In a portable sheet metal brake, each of eight toggle links pushes on a pair of pivot arms through a pin, which this brief covers. The arms' webs are 5 mm thick and 57 mm apart, with 8.1 mm holes; between them the link turns through about 39 degrees on two lined bushes of 8.05 mm bore and 20 mm length, which end 0.3 mm from the webs, and outside each web a flange lies 8.7 mm below the pin's axis. The pin goes in from one side, must not work its way out, carries 10.3 kN x 472 / 252 / 8 = 2.4 kN in rain and grit, and is needed 16,000 times a year.

A plain headed pin with a clip does this job, and 16,000 a year suit cold heading: one blow forms the 11 mm head from wire, where turning would cut it from thicker bar. Only the clip's groove is left for the lathe.

The shank is 7.95 mm before zinc plating, which leaves room for the coating in the 8.05 mm bushes. The head covers the 8.1 mm hole by about 1.4 mm all round and stays 3 mm clear of the arm's flange. Over both webs the grip is 67 mm. The groove starts at 67.7 mm, so the E-clip leaves the arms unsqueezed, and the shank ends at 70.5 mm to back the groove.

Each end carries 1,200 N over 49.6 mm², or 24 MPa in shear. The bushes begin next to the webs, which keeps the bending lever short; how they share the load remains to be tested.

CAD program (CadQuery, mm):

```python
"""Link pin. Along -z from its head, with a groove for the clip."""

import cadquery as cq

FRAME_WIDTH = 56
ARM_WEB = 5
ARM_GAP = FRAME_WIDTH + 1
ARM_GRIP = ARM_GAP + 2 * ARM_WEB
ROD_CHAMFER = 0.5
LINK_PIN_D, LINK_PIN_LENGTH = 8, ARM_GRIP + 3.5
LINK_SHANK_D = LINK_PIN_D - 0.05  # before plating; it then runs free in its bushes
LINK_PIN_HEAD_D, LINK_PIN_HEAD = 11, 2
CLIP_D = 12
CLIP_GROOVE_D, CLIP_GROOVE, CLIP_GROOVE_AT = 6, 0.75, ARM_GRIP + 0.7

pin = (
    cq.Workplane("XY")
    .circle(LINK_PIN_HEAD_D / 2)
    .extrude(LINK_PIN_HEAD)
    .faces("<Z")
    .workplane()
    .circle(LINK_SHANK_D / 2)
    .extrude(LINK_PIN_LENGTH)
    .faces("<Z or >Z")
    .edges()
    .chamfer(ROD_CHAMFER)
)

groove = (
    cq.Workplane("XY")
    .workplane(offset=-CLIP_GROOVE_AT)
    .circle(CLIP_D / 2)
    .circle(CLIP_GROOVE_D / 2)
    .extrude(-CLIP_GROOVE)
)

result = pin.cut(groove)
```
